Between the lamp and the code disc of an optical encoder, the beam needs trimming: light from the rim of the 4.4 mm lens is stray and blurs the reading. The detector's field, centred on the lamp, is half as long again across the disc's track as along it, and wants as much light as possible. The seat above the lamp is flat, about 14.1 by 7.7 mm with round ends, and has two pins of 1.2 mm diameter, 0.5 mm high, 4.8 mm each side of the lamp's centre along the track. The lamp has 0.05 mm of play to each side in its bore. The rotating glass disc passes 2 mm above this seat and must never be touched. The air around is at up to 90 °C. One per encoder makes 3,000 a year.

The opening is about the largest of the field's shape that keeps off the lens's rim: 2.4 mm along the track and 3.6 mm across. Sharp corners would lie 2.16 mm from the centre, just inside the lens's 2.2 mm radius. That margin of 0.04 mm is too small: mask and lamp can each sit 0.05 mm off, which would bring a corner out to 2.26 mm and uncover the rim there. So the window's corners are rounded to 0.3 mm. They reach 2.05 mm, or 2.15 mm at worst, so the rim stays covered all round, for less than 1% of the opening.

The edge has to be clean, opaque and stable at 90 °C. Stainless strip gives that without a coating, and a laser cuts window, holes and outline in one pass, so they stay in register. Tumbling takes off the burr. At 3,000 a year a stamping die isn't needed.

The strip is 0.5 mm thick, level with the pins, which leaves 1.5 mm to the turning disc. Two 1.3 mm holes drop over the 1.2 mm pins, so the window can shift by only 0.05 mm before it is glued. The outline, 14 × 7.6 mm with round ends, stays just inside the seat.

The model, in CadQuery:

```python
"""Slit mask."""

import cadquery as cq

MASK_L = 14
MASK_W = 7.6
MASK_T = 0.5
MASK_PIN_X = 4.8
MASK_PIN_D = 1.2
WINDOW_W, WINDOW_L = 2.4, 3.6  # it stops the lens's stray rim light
WINDOW_R = 0.3  # keeps the corners off the rim when mask and lamp sit off centre
MASK_PINS = [(side * MASK_PIN_X, 0) for side in (-1, 1)]

window = (
    cq.Workplane("XY")
    .rect(WINDOW_W, WINDOW_L)
    .extrude(MASK_T)
    .edges("|Z")
    .fillet(WINDOW_R)
)

result = (
    cq.Workplane("XY")
    .slot2D(MASK_L, MASK_W)
    .extrude(MASK_T)
    .cut(window)
    .cut(
        cq.Workplane("XY")
        .pushPoints(MASK_PINS)
        .circle(MASK_PIN_D / 2 + 0.05)
        .extrude(MASK_T)
    )
)
```
